We want an apron for the front of a walking exoskeleton: it closes the gap below the metal bar that runs across in front of a child's waist. The bar's flat front face is 191 mm wide and 28 mm high. The apron should reach at least 70 mm below the bar. Either thigh may rise to 70° forward and push against it from below many times in a session, and it must neither hurt the child nor hold the leg back. Staff wipe it clean. Two a year.

A stiff pad would block the rising thigh, so the part must fold out of the way and fall back by its own weight. Soft EPDM sheet of 3 mm does that without a hinge, and it wipes clean, which open foam doesn't.

The upper edge is 178 mm wide and fits on the bar's flat face, clear of its corners. The top 23 mm overlap the bar and are glued there. The rest hangs 82 mm below the bar.

Toward the bottom it tapers to about 76 mm, so that less rubber lies on the thighs when they come up. The corners are rounded. Sixteen holes of 3.5 mm run in four rows, all below the glued strip. The whole outline is one laser cut, with no tool to pay for.

The model, in OpenSCAD:

```openscad
// Belly pad. y points up from the middle of the bar's height, so the bar's lower edge lies at y = -14; the face at z = 0 is glued to the bar.

$fn = 96;
eps = 0.01;

BELLY_T = 3;
hole_d = 3.5;

// Right half of the outline: corners [x, y, radius]
right_half = [[38, -96, 6], [68, -48, 20], [89, -12, 6], [89, 9, 3]];

// Rows of holes: [y, [x, ...]]
hole_rows = [
    [-18, [-44, -14, 14, 44]],
    [-38, [-52, -28, 0, 28, 52]],
    [-58, [-38, -14, 14, 38]],
    [-78, [-22, 0, 22]]
];

// An outline that is symmetric about x = 0, from its right half.
function both_sides(nodes) = concat(
    nodes,
    [for (i = [len(nodes) - 1 : -1 : 0]) [-nodes[i][0], nodes[i][1], nodes[i][2]]]
);

function xy(n) = [n[0], n[1]];
function unit(v) = v / norm(v);

// Arc that rounds the convex corner b between a and c, counterclockwise.
function corner(a, b, c, r, steps = 12) =
    let (
        u = unit(a - b),
        w = unit(c - b),
        half = acos(u * w) / 2,
        inward = unit(u + w),
        centre = b + inward * r / sin(half),
        middle = atan2(-inward[1], -inward[0])
    )
    [for (k = [-steps : steps])
        let (angle = middle + (90 - half) * k / steps)
        centre + r * [cos(angle), sin(angle)]];

// A closed outline through rounded corners [x, y, radius].
module outline(nodes) {
    n = len(nodes);
    polygon([
        for (i = [0 : n - 1])
            each corner(xy(nodes[(i + n - 1) % n]), xy(nodes[i]),
                        xy(nodes[(i + 1) % n]), nodes[i][2])
    ]);
}

// Soft sheet rubber, which folds away over a raised thigh.
module belly_pad() {
    difference() {
        linear_extrude(height = BELLY_T)
            outline(both_sides(right_half));

        for (row = hole_rows, x = row[1])
            translate([x, row[0], -eps])
                cylinder(d = hole_d, h = BELLY_T + 2 * eps);
    }
}

belly_pad();
```
